- Carries the mouth of a litter net, and drops by hand into two upright grooves behind a floating hull.
- Datum: y from the centre plane, z from the water line.
- Grooves: 13 mm wide, faces at y ±241, bottoms at y ±257. They open at z 165 and end in flat seats at z -140.
- Net neck: a 4 mm polypropylene tube, 472 mm wide and 300 mm high outside, corners R 60, centred at z -10. It is fixed into this part all round.
- Spring pins: 6 mm, at z 121. Their tips stand at y ±249 when in, ±258 when drawn. They must stop the net from rising.
- A full net pulls 150 N aft; one person lifts up to 21 kg.
- Sand, weed, salt water and sun.
- One per machine, 100 machines a year.

The neck is polypropylene, so the frame is too, and the two can be welded. Plain polypropylene turns brittle in the sun, so the sheet must be a UV-stabilised grade. It is a flat shape, cut from 10 mm sheet. That leaves 3 mm of play in the grooves for sand and weed.

The frame is 510 mm wide. Each edge runs 14 mm deep in its groove, with 2 mm left at the bottom, and takes half the pull, 75 N. The opening is 0.2 mm larger than the neck all round.

The lower ends of the edges taper by 6 mm over 20 mm, so the frame finds the grooves when it is lowered by hand. It comes to rest on flat shoulders at z -140. Below them a foot reaches to z -205 and closes the frame under the neck.

Notches 10 mm deep and 10 mm high take the pins at z 121. They sit beside the neck's rounded upper corners, where about 18 mm of sheet is left behind each notch.

The part in CadQuery (millimetres):

```python
"""Collar frame, drawn lying flat: X is the brief's y, Y is its z, and Z runs aft through the sheet."""

import math
import cadquery as cq

DRAFT = 3
GUIDE_Y = 241
GROOVE_DEEP = 16
GROOVE_END = -140
GROOVE_PLAY = 2
FRAME_X, FRAME_T, FRAME_TOP, FRAME_FOOT, FRAME_LEAD = 252, 10, 186, (212, -205), (6, 20)
PIN_AT, PIN_TIP, PIN_NOTCH = (FRAME_X, 120), 15, 10
NECK_Y = 236
NECK_TOP = 140
NECK_LOW = -160
NECK_R = 60
INDEX_PLUNGER_TRAVEL = 9  # the pin stands out by, and draws back by


def cos(angle):
    return math.cos(math.radians(angle))


def sin(angle):
    return math.sin(math.radians(angle))


def neck(grow):
    return (
        cq.Workplane("XY", origin=(0, (NECK_TOP + NECK_LOW) / 2, 0))
        .rect(2 * (NECK_Y + grow), NECK_TOP - NECK_LOW + 2 * grow)
        .extrude(FRAME_T)
        .edges("|Z")
        .fillet(NECK_R + grow)
    )


FRAME_Y = GUIDE_Y + GROOVE_DEEP - GROOVE_PLAY
# The side wall leans by DRAFT, and the pins stand square to it.
PIN_Z = round(PIN_AT[1] * cos(DRAFT) + (PIN_TIP + INDEX_PLUNGER_TRAVEL) * sin(DRAFT))


def collar_frame():
    """Its edges are parallel, and run 14 deep in the grooves; the tapered foot and shoulders lead them in."""
    half = [(FRAME_Y, FRAME_TOP), (FRAME_Y, GROOVE_END + FRAME_LEAD[1]), (FRAME_Y - FRAME_LEAD[0], GROOVE_END), (GUIDE_Y - 2 * GROOVE_PLAY, GROOVE_END), FRAME_FOOT]
    frame = (
        cq.Workplane("XY")
        .polyline([*half, *[(-y, z) for y, z in reversed(half)]])
        .close()
        .extrude(FRAME_T)
        .edges("|Z")
        .edges(">Y or <Y")
        .fillet(15)
    )
    # for the retaining pins
    notches = (
        cq.Workplane("XY")
        .pushPoints([(FRAME_Y, PIN_Z), (-FRAME_Y, PIN_Z)])
        .rect(2 * PIN_NOTCH, PIN_NOTCH)
        .extrude(FRAME_T)
        .edges("|Z")
        .fillet(2)
    )
    return frame.cut(neck(0.2)).cut(notches)


result = collar_frame()
```
